Two half-round aluminium noses, one on a waffle head's lower plate and one on its lid, together form a level journal of 18 mm radius, which needs an open front bearing, 3,000 a year. Take the journal's axis as datum: the noses offer 24 mm of length, the head is lowered in from above up to 5 mm off line, and a post 31 mm wide supports the bearing from below. The head turns by 180°, the lid's nose going from the top down past the −x side; the lid must lift freely when the head is level, yet be held shut once it has turned 20°. Loads are 100 N down and 50 N sideways, dry, hot and splashed with batter.

The bearing must be open above for the lid, yet hold it during the turn. I bend it from one strip of stainless 430, 1.5 mm thick and 17 mm wide, so it can be laser cut and folded, then welded to its post.

The hollow has a radius of 18.3 mm, 0.3 mm over the noses, and wraps 126° round the underside. On the −x side it continues upright and rounds over 5 mm above the axis. Once the head has turned, an opening lid would move towards that side, and the upright wall stops it. When the head is level the lid moves straight up, past the wall.

The other side leaves the hollow at 36° as a straight wing 35 mm long, which leads a misplaced nose down into its seat. Both ends of the strip fold downwards, so no raw edge points up at the cook's hands.

The model, in FreeCAD:

```python
"""Cradle. Its origin is the middle of the hollow, 0.25 above the journal's axis. The noses turn in its hollow. The side that the lid's nose turns to is upright, and keeps the lid shut until the head is level."""

from math import cos, radians, sin, tan
import FreeCAD as App
import Part
from FreeCAD import Vector

BRACKET = 1.5
NOSE_R = 18
CRADLE_W = 17
CRADLE_R = NOSE_R + 0.3
WING_ANGLE = 36
WING_L = 35
WING_TAB = 12
KEEPER_H, KEEPER_WING = 5.7, (26, 7)


def slope(run, angle):
    return run * tan(radians(angle))


def strip(points, radii, width):
    """A bent strip, width along y, that lies under its top line in xz. Radii are negative where it bends upwards."""
    points = [Vector(px, -width / 2, pz) for px, pz in points]
    runs = [(b - a).normalize() for a, b in zip(points, points[1:])]
    normals = [Vector(d.z, 0, -d.x) for d in runs]  # towards the underside

    def line(depth):
        """Start, three points for each bend, and end of the line at this depth."""
        path = [points[0] + normals[0] * depth]
        for p, r, n0, n1 in zip(points[1:], radii, normals, normals[1:]):
            centre = p + (n0 + n1) * (r / (1 + n0.dot(n1)))
            path += [centre - n * (r - depth) for n in (n0, (n0 + n1).normalize(), n1)]
        return path + [points[-1] + normals[-1] * depth]

    top, under = line(0), line(BRACKET)[::-1]
    profile = []
    for path, other in ((top, under), (under, top)):
        for i in range(1, len(path) - 1, 3):
            profile.append(Part.LineSegment(path[i - 1], path[i]))
            profile.append(Part.Arc(path[i], path[i + 1], path[i + 2]))
        profile.append(Part.LineSegment(path[-2], path[-1]))
        profile.append(Part.LineSegment(path[-1], other[0]))
    wire = Part.Wire([curve.toShape() for curve in profile])
    return Part.Face(wire).extrude(Vector(0, width, 0))


c, s = cos(radians(WING_ANGLE)), sin(radians(WING_ANGLE))
root = -CRADLE_R / c
x, z = (WING_L + CRADLE_R * s / c) * c, root + (WING_L + CRADLE_R * s / c) * s
keeper = [(-CRADLE_R - KEEPER_WING[0], KEEPER_H - KEEPER_WING[1]), (-CRADLE_R, KEEPER_H), (-CRADLE_R, root - slope(CRADLE_R, WING_ANGLE))]

result = strip([*keeper, (x, z), (x + WING_TAB * s, z - WING_TAB * c)], [2 * BRACKET, -CRADLE_R, 2 * BRACKET], CRADLE_W)
Part.show(result)
```
